Background: a steering servo's gears are dropped in one by one after the motor is fitted, and its pinion overhangs this wheel's place. The wheel is the driven half of a compound gear. Heights are from the shoulder under it.

- Driven by a steel pinion, 6.5 mm to one side: module 0.3, 12 teeth, shift +0.5, 20°, from −0.05 to 1.45. Reduction about 2.6.
- Motor pinion, 6.05 mm to the other side: module 0.3, 9 teeth, shift +0.4, from 1.55 to 3.55. This wheel must pass it on the way down and up, without removing the motor.
- Sits on its own pinion's teeth: module 0.3, 12 teeth, shift +0.5, turned down to 3.8 mm; no play between them.
- Next gear above from 1.35; a wheel below, up to −0.2.
- 0.17 N·m for 2 s, either way.
- 10,000 a year, greased.

The wheel is too wide to clear the motor pinion: 4.85 mm of radius plus the pinion's 1.77 exceeds the 6.05 mm between them. So its teeth have to slide through the pinion's. Thirty-one teeth of module 0.3 with a shift of −0.33 do both jobs. They mesh with the driving pinion at 6.5 mm for 2.58:1, and they fit the motor pinion's gaps at 6.05, with 0.1 mm left at its roots.

The face is 1.2 mm. The tooth load is 0.17 N·m / 4.65 mm = 37 N, which gives about 300 MPa at the roots with a form factor of 3, so it is hardened 42CrMo4. It starts as a turned disc, then is broached and hobbed.

Its hole has the form of the turned-down teeth and grips their lands by 0.01 mm. A countersink below leads them in.

The model, in FreeCAD:

```python
"""Third wheel."""

import math
import FreeCAD as App
import Part
from FreeCAD import Vector

SLIP = 0.05  # room a side for the turned-down teeth at the countersink's mouth


class Gear:
    def __init__(self, module, teeth, shift, face, angle=20):
        self.module = module
        self.teeth = teeth
        self.shift = shift
        self.face = face
        self.angle = angle


THIRD_WHEEL = Gear(0.3, 31, -0.33, 1.2)
THIRD_PINION = Gear(0.3, 12, 0.5, 2.5)
BACKLASH = 0.02  # in modules, off each tooth's thickness
METAL_PRESS = 0.01


def polar(radius, angle):
    return Vector(radius * math.cos(angle), radius * math.sin(angle), 0)


def tip_r(gear):
    return gear.module * (gear.teeth / 2 + 1 + gear.shift)


def root_r(gear):
    return gear.module * (gear.teeth / 2 - 1.25 + gear.shift)


def stub_d(pinion):
    """A pinion's teeth are turned down to this diameter where its wheel is pressed on."""
    return round(2 * root_r(pinion) + 2.2 * pinion.module, 1)


def socket_drill(pinion):
    """The wheel's pilot hole clears the fillets between the stubs."""
    return round(2 * root_r(pinion) + 0.15, 1)


def flank(gear, top):
    """Corners of one flank from the root to the radius top, as (radius, angle from the tooth's middle); the last three lie on the involute."""
    alpha, pitch = math.radians(gear.angle), gear.module * gear.teeth / 2
    base, root = pitch * math.cos(alpha), root_r(gear)
    half = gear.module * (math.pi / 2 + 2 * gear.shift * math.tan(alpha) - BACKLASH) / (2 * pitch) + math.tan(alpha) - alpha
    low, high = (math.sqrt(max(r / base, 1) ** 2 - 1) for r in (root, top))
    involute = [(base * math.hypot(1, roll), half - roll + math.atan(roll)) for roll in (low, 0.35 * low + 0.65 * high, high)]
    return [(root, half)] * (root < base) + involute


def teeth(gear, top=None):
    """Outline of a spur gear with a tooth on +X, its teeth ending at the radius top."""
    side, step = flank(gear, top or tip_r(gear)), 2 * math.pi / gear.teeth
    outline = []
    for k in range(gear.teeth):
        rise = [polar(r, k * step - a) for r, a in side]
        fall = [polar(r, k * step + a) for r, a in reversed(side)]
        if len(side) > 3:
            outline.append(Part.LineSegment(rise[0], rise[1]))
        outline.append(Part.Arc(*rise[-3:]))
        outline.append(Part.Arc(rise[-1], polar(side[-1][0], k * step), fall[0]))
        outline.append(Part.Arc(*fall[:3]))
        if len(side) > 3:
            outline.append(Part.LineSegment(fall[-2], fall[-1]))
        outline.append(Part.Arc(fall[-1], polar(root_r(gear), (k + 0.5) * step), polar(side[0][0], (k + 1) * step - side[0][1])))
    return Part.Face(Part.Wire([curve.toShape() for curve in outline]))


def socket(pinion, press, depth):
    """The toothed hole of a wheel: tight on the lands of its pinion's stubs."""
    hole = teeth(pinion, top=(stub_d(pinion) - press) / 2).extrude(Vector(0, 0, depth))
    return hole.fuse(Part.makeCylinder(socket_drill(pinion) / 2, depth)).removeSplitter()


wheel = THIRD_WHEEL
pinion = THIRD_PINION
press = METAL_PRESS

part = teeth(wheel).extrude(Vector(0, 0, wheel.face))
part = part.cut(socket(pinion, press, wheel.face))
mouth = stub_d(pinion) / 2 + SLIP
part = part.cut(Part.makeCone(mouth, mouth - wheel.face, wheel.face))

result = part
Part.show(result)
```
